Small load rollers under the fork tips carry a pallet truck's payload. This part is the roller's rigid body, between its bearings and its tyre.

- Bearings: two sealed ball bearings, 47 mm outside and 14 mm wide, flush with the ends of a roller 96 mm long.
- A sleeve of 25.4 mm outside diameter stands between their inner rings.
- Tyre: polyurethane, moulded straight onto this part over its full length, 72 mm outside.
- Load: 6 kN at the tread, 9 kN with an off-centre pallet.
- Speed: up to 1.6 m/s, on indoor concrete, with side scrub when the truck turns.
- Quantity: 2400 a year.

Scrubbing tries to peel the tyre off sideways, so the bond matters as much as the strength. I turn the core from S355 tube to 58 mm, which leaves a 7 mm tyre. Four grooves, 4 mm wide and 2 mm deep, key the polyurethane along the roller. The outside is knurled and primed for the bond.

Each end has a bearing seat 14 mm deep, bored to 46.98 mm for a light press fit. Behind it the bore drops to 41 mm. That makes a 3 mm shoulder for the bearing's outer ring, and stays well clear of the sleeve.

The wall is 5.5 mm round the bearings and 8.5 mm between them. The grooves lie within 26 mm of the middle, while the seats start at 34 mm, so no groove thins the wall over a bearing.

CAD program (CadQuery, mm):

```python
"""Roller core."""

import cadquery as cq

ROLLER_WIDTH = 96
CORE_D = 58
BEARING_D, BEARING_WIDTH = 47, 14  # 6204-2RS


def groove(at, width, rim, root):
    return [(rim, at - width / 2), (root, at - width / 2), (root, at + width / 2), (rim, at + width / 2)]


SEAT = ROLLER_WIDTH / 2 - BEARING_WIDTH
CORE_BORE = BEARING_D - 0.02  # N7
CORE_END = [
    (20.5, SEAT),
    (CORE_BORE / 2, SEAT),
    (CORE_BORE / 2, ROLLER_WIDTH / 2 - 0.5),
    (BEARING_D / 2 + 0.5, ROLLER_WIDTH / 2),
    (CORE_D / 2, ROLLER_WIDTH / 2),
]
CORE_KEYS = [p for z in (24, 8, -8, -24) for p in groove(z, 4, CORE_D / 2, CORE_D / 2 - 2)[::-1]]  # the tyre is bonded to the knurled core, and keyed in these grooves
ROLLER_CORE = CORE_END + CORE_KEYS + [(r, -z) for r, z in CORE_END[::-1]]

result = cq.Workplane("XZ").polyline(ROLLER_CORE).close().revolve(360, (0, 0), (0, 1))
```
